The front of a cat toy car rests on a small roller, and this part carries it in the body. Datum: the floor under the roller's axis; x rearward, z up, in mm.

The roller is 13 across and 5.2 wide at its hub, narrows to a round tread 3.4 wide, and turns on a loose pin of 1.2 x 8 at z 6.5. It doesn't swivel.

The body has a slot, open below and 8.35 wide. It is arched with a radius of 8.53 about the roller's axis. Behind x 2.15 its ceiling drops to z 9.53 at the sides only; between them an arch 5.8 wide, with a radius of 7.1 about the same axis, leaves room for the roller. The slot ends at x 7.15. Each side wall, 1.15 thick, has a window from x 3.8 to 6.6 with its sill at z 7.1. The belly is 3.3 above the floor at the slot's rear, curves up to 4.9 under the roller's axis and to about 12 at the slot's front, and should look unbroken.

A cat on the car pushes the roller up with 27 N. Assembly is by hand, without screws or glue, and a repairer must get it out again from inside. 200,000 a year.

Pushed up from below, the part should click in and then carry its load without the click. So a hood of 8.5 mm radius seats on the slot's arch and takes the 27 N, while the snaps only stop it from falling out.

ABS is springy enough for the snaps and matches a body's look; injection moulding forms the whole part, with slides for barbs and pin holes.

The fork is 8.2 mm wide with 5.8 mm between its cheeks, which leaves the roller 0.3 mm on each side. The pin goes through plain 1.24 mm holes. Once the fork is in, the slot's walls stand too close for the pin to leave.

Behind the roller's axis the cheeks go on as two free arms. Each has a barb that overlaps its window sill by 0.55 mm and bends inward by as much on the way in; the roller's tread beside it, 3.4 mm wide, leaves 1.2 mm for that. Pinched through the windows, the arms let go. The underside is cut to the belly's curve.

The part in CadQuery (millimetres):

```python
"""Caster fork."""

from math import radians, sin, sqrt, tan
import cadquery as cq

LENGTH = 74
HEIGHT = 44
SEAM = 22
BELLY = 3.3  # floor clearance
FLANK = 19.2  # half the width over the side panels
PANEL_X = 14.2
RIM_R = 13.3  # the shells leave a narrow flat round each panel
ROOF_RUNS, BELLY_RUNS = (22, 24), (15, 20)  # length of the curves toward nose and tail
FULL_ENDS, FULL_ROOF, FULL_BELLY = 0.5, 0.9, 0.93  # share of a half ellipse that spans the width
LEAST_DRAFT = 0.6
FIT = 0.1  # play between mouldings that nest
ROLLER_X = -28
ROLLER_R = 6.5
FORK_W, FORK_R, FORK_GAP, FORK_EDGE, ROLLER_GAP = 8.2, 8.5, 5.8, 3.5, 0.6
HOOD_END, ARM_END, ARM_TOP = 2, 6.6, 9.5  # behind the roller's axis the fork goes on as two springy arms
BARB_X, BARB_W, BARB_Z, BARB, BARB_RAMP = 5.3, 2.2, 7.2, 0.55, 10  # pinched from inside, the barbs free the fork for cleaning
FORK_PLAY = 0.15
ROLLER_PIN_D = 1.2
BOARD_Z = 20.6


def crown(y, middle, rim, full):
    """How far the skin reaches at y: an elliptic arc from the middle to the rim."""
    rise = (middle - rim) / (1 - sqrt(1 - full ** 2))
    return middle - rise + rise * sqrt(1 - (y * full / FLANK) ** 2)


def side_outline(y):
    """The body's outline seen from the side at y: four elliptic quarters, a level roof and a level belly."""
    reach = crown(y, LENGTH / 2, PANEL_X + RIM_R, FULL_ENDS)
    share = (reach - PANEL_X - RIM_R) / (LENGTH / 2 - PANEL_X - RIM_R)
    roof = crown(y, HEIGHT - SEAM, RIM_R, FULL_ROOF)
    belly = crown(y, SEAM - BELLY, RIM_R, FULL_BELLY)
    roof_runs = [RIM_R + (run - RIM_R) * share for run in ROOF_RUNS]
    belly_runs = [RIM_R + (run - RIM_R) * share for run in BELLY_RUNS]
    return (
        cq.Workplane("XZ", origin=(0, y, 0))
        .moveTo(reach, SEAM)
        .ellipseArc(roof_runs[1], roof, 0, 90)
        .lineTo(roof_runs[0] - reach, SEAM + roof)
        .ellipseArc(roof_runs[0], roof, 90, 180)
        .ellipseArc(belly_runs[0], belly, 180, 270)
        .lineTo(reach - belly_runs[1], SEAM - belly)
        .ellipseArc(belly_runs[1], belly, 270, 360)
        .wire()
        .val()
    )


def skin():
    """The whole body as one solid."""
    outlines = [side_outline(FLANK * sin(radians(turn)) / sin(radians(60))) for turn in range(-60, 61, 15)]
    return cq.Workplane(obj=cq.Solid.makeLoft(outlines))


def caster_skin():
    return skin().translate((-ROLLER_X, 0, 0))


def caster_block(width, rear, front=-2 * FORK_R, top=BOARD_Z):
    """A drafted block that has this width at the level of the roller's axis, and reaches there from front to rear."""
    spread = 2 * ROLLER_R * tan(radians(LEAST_DRAFT))
    return (
        cq.Workplane("XY", origin=((front + rear) / 2, 0, 0))
        .rect(rear - front + spread, width + spread)
        .extrude(top, taper=LEAST_DRAFT)
    )


def arch(radius, width, edge, rear):
    """A wheel arch: round above the roller's axis, with rounded edges and drafted cheeks."""
    side = width / 2 + 0.1
    lower = cq.Workplane("XY").rect(2 * radius, 2 * side).extrude(ROLLER_R).edges("|Z").fillet(edge)
    upper = (
        cq.Workplane("XY", origin=(0, 0, ROLLER_R))
        .moveTo(0, -side)
        .lineTo(radius - edge, -side)
        .radiusArc((radius, edge - side), -edge)
        .lineTo(radius, side - edge)
        .radiusArc((radius - edge, side), -edge)
        .lineTo(0, side)
        .close()
        .revolve(180, (0, 0, 0), (0, -1, 0))
    )
    return lower.union(upper).intersect(caster_block(width, rear))


def roller_room():
    return arch(ROLLER_R + ROLLER_GAP, FORK_GAP, 2.4, FORK_R)


def fork_outside():
    """The fork's hood and the block that its arms are cut from."""
    return arch(FORK_R, FORK_W, FORK_EDGE, HOOD_END).union(caster_block(FORK_W, ARM_END, 0, ARM_TOP))


def fork_room():
    """The roller's room in the fork, and the gap between its arms."""
    return roller_room().union(caster_block(FORK_GAP, 2 * FORK_R, HOOD_END + FIT))


def ramp(reach):
    """The point of a barb's holding face that lies so far out from the side of the body's slot."""
    return (FORK_W + FORK_PLAY) / 2 + reach, BARB_Z + reach * tan(radians(BARB_RAMP))


tip_y, tip_z = ramp(BARB)
barbs = (
    cq.Workplane("YZ", origin=(BARB_X, 0, 0))
    .polyline([ramp(-0.3), (tip_y, tip_z), (tip_y, tip_z + 0.3), (ramp(-0.3)[0], ARM_TOP)])
    .close()
    .extrude(BARB_W / 2, both=True)
    .mirror("XZ", union=True)
)
roller_pin = (
    cq.Workplane("XZ", origin=(0, 0, ROLLER_R))
    .circle(ROLLER_PIN_D / 2 + 0.02)
    .extrude(FORK_W, both=True)
)
fork = (
    fork_outside()
    .intersect(caster_skin())
    .cut(fork_room())
    .union(barbs)
    .cut(roller_pin)
)

result = fork
```
